One pin holds each vacuum pad of a glass lifter to its frame. If it breaks or walks out, the pad comes off. Yearly need: 1,200.

Datum: the pin's middle. It passes through a fixed steel sleeve, 40 mm long with an 8 mm bore, and through 8 mm wide slots in two aluminium ears, each 7 mm thick, whose outer faces lie at ±28 mm. The pad rocks 5° and slides 5 mm on it. On one side a valve body begins 44 mm from the datum.

The pane loads it with 736 N across its axis, shared by both ears, and a proof test doubles that. A user must be able to take the pad off without special tools. It works indoors, with some wash water.

A plain round pin does the job, held at each end by a washer and a spring clip that pulls out by hand. At 7.8 mm it has 0.2 mm of play in sleeve and slots.

Each ear puts 368 N on the pin, at most 5.5 mm from the sleeve's end when the pad has slid to one side. That is 2.0 N·m on a section modulus of 46.6 mm³, or 43 MPa, and 87 MPa in the proof test. Mild steel would carry it. I still take quenched and tempered 42CrMo4, because nothing backs this pin up and a knock must not bend it.

The cross holes are 2.2 mm, for 2 mm clips, at ±31.3 mm. That leaves room for a 1.6 mm washer and 0.7 mm of play outside the ears. At 74 mm overall the end stays 6 mm clear of the valve, even with that play taken up. Both ends have 1 mm chamfers to find the slots. The bar is turned, drilled, ground and zinc plated, then baked for 12 hours at about 200 °C, starting within four hours of plating. At this diameter the steel reaches 1,100 to 1,300 MPa, and hydrogen left in it by the plating bath could crack the pin.

CAD program (CadQuery, mm):

```python
"""Pad pin."""

import cadquery as cq

PIN_D, PIN_LENGTH, PIN_HOLE, PIN_HOLE_AT = 7.8, 74, 2.2, 31.3
LONG_LEAD_IN = 1

result = (
    cq.Workplane("XY")
    .circle(PIN_D / 2)
    .extrude(PIN_LENGTH / 2, both=True)
    .faces("<Z or >Z")
    .edges()
    .chamfer(LONG_LEAD_IN)
)

holes = (
    cq.Workplane("YZ")
    .pushPoints([(0, end * PIN_HOLE_AT) for end in (-1, 1)])
    .circle(PIN_HOLE / 2)
    .extrude(PIN_D, both=True)
)

result = result.cut(holes)
```
